The left half of a snow blower's rotor has steel screw flights that stop at 90 mm radius, in a housing of 129 mm radius; this part closes most of that gap on each half-turn, moves the snow, and must give way to 30 mm stones without harm. The flight is 2 mm thick and right-handed with 200 mm pitch, and has M5 threads at 80 mm radius, 12, 64, 116 and 168° from its start; the next half-turn follows directly. At the start of every other half-turn a 3 mm steel paddle of 90 mm radius stands on the flight's inboard side, in a plane through the axis, and takes up the first 1.5 mm past the start. The rotor turns at 1,800 rpm down to -20 °C, a jam can put about 100 N on one tip, and 400 are needed a year.

Stones decide the material: the outer 35 mm must fold and spring back, yet stay stiff enough to push snow. I choose a hard polyurethane of about 95 Shore A, 5 mm thick.

The face is a true helicoid of 200 mm pitch. A flat strip would have to be twisted onto the flight and would pull at its screws for good, so at 400 a year a small injection mould is worth having.

The edge runs from 70 to 125 mm radius. That laps the steel by 20 mm and leaves 4 mm to the housing. Four 5.5 mm holes lie in the middle of the lap, square to the helical face. The piece weighs a little over 100 g, so at 1,800 rpm each screw holds roughly 27 g × 0.1 m × 188² = 95 N.

It covers 178° of the half-turn, which leaves a small gap to the next edge. It starts 1.5° in, which is 1.8 mm at 70 mm radius, and so clears the paddle by 0.3 mm.

The model, in FreeCAD:

```python
"""Flight edge left. Bolted to the flight's inboard face, which pushes the snow.

The origin lies on the rotor's axis, level with the middle of the flight's thickness at its start; x points to that start, and z outboard.
"""

import FreeCAD as App
import Part
from FreeCAD import Vector
from math import atan2, degrees, hypot, pi

LEFT, RIGHT = SIDES = (1, -1)
CLEAR = {3: 3.4, 4: 4.5, 5: 5.5, 6: 6.6, 8: 9}  # ISO 273 clearance holes
ROTOR_R = 125
FLIGHT_PITCH = 200
FLIGHT_T = 2
CORE_R, EDGE_R, FLIGHT_EDGE_T = 90, 70, 5  # the steel ends 39 inside the scroll; edges of 95 Shore A polyurethane lap it, and give way to stones
EDGE_BOLT_R = (CORE_R + EDGE_R) / 2
FLIGHT_BOLTS = range(12, 180, 52)


def holes(seats, d, depth):
    drill = Part.makeCylinder(d / 2, depth, Vector(0, 0, -depth))
    return [drill.transformed(seat.toMatrix()) for seat in seats]


EDGE_RADII = (EDGE_R, CORE_R, ROTOR_R)
EDGE_SPAN = (1.5, 178)


def flight_face(radii, off):
    """The face so far off a flight's middle, in a plane through the axis: the steeper the flight, the longer the cut through it."""
    return [(r, off * hypot(1, FLIGHT_PITCH / (2 * pi * r))) for r in radii]


def flight_bolts(side):
    """Seats on a flight's outboard face."""
    lead = degrees(atan2(FLIGHT_PITCH, 2 * pi * EDGE_BOLT_R))
    return [App.Placement(Vector(0, 0, 0), App.Rotation(Vector(0, 0, 1), side * angle))
            * App.Placement(Vector(EDGE_BOLT_R, 0, FLIGHT_PITCH * angle / 360), App.Rotation(Vector(1, 0, 0), side * lead))
            * App.Placement(Vector(0, 0, FLIGHT_T / 2), App.Rotation())
            for angle in FLIGHT_BOLTS]


def helicoid(section, side, start=0, angle=180):
    """A section screwed along the z axis, right-handed for the left side."""
    points = [Vector(r, 0, z) for r, z in section]
    profile = Part.makePolygon(points + points[:1])
    helix = Part.makeHelix(FLIGHT_PITCH, FLIGHT_PITCH * angle / 360, ROTOR_R, 0, side == RIGHT)
    solid = Part.Wire(helix).makePipeShell([profile], True, True)
    place = App.Placement(Vector(0, 0, FLIGHT_PITCH * start / 360), App.Rotation(Vector(0, 0, 1), side * start))
    return solid.transformed(place.toMatrix())


side = LEFT

part = helicoid(flight_face(EDGE_RADII, -FLIGHT_T / 2 - FLIGHT_EDGE_T) + flight_face(EDGE_RADII, -FLIGHT_T / 2)[::-1], side, *EDGE_SPAN)
part = part.cut(holes(flight_bolts(side), CLEAR[5], FLIGHT_T + FLIGHT_EDGE_T + 1))

result = part
Part.show(result)
```
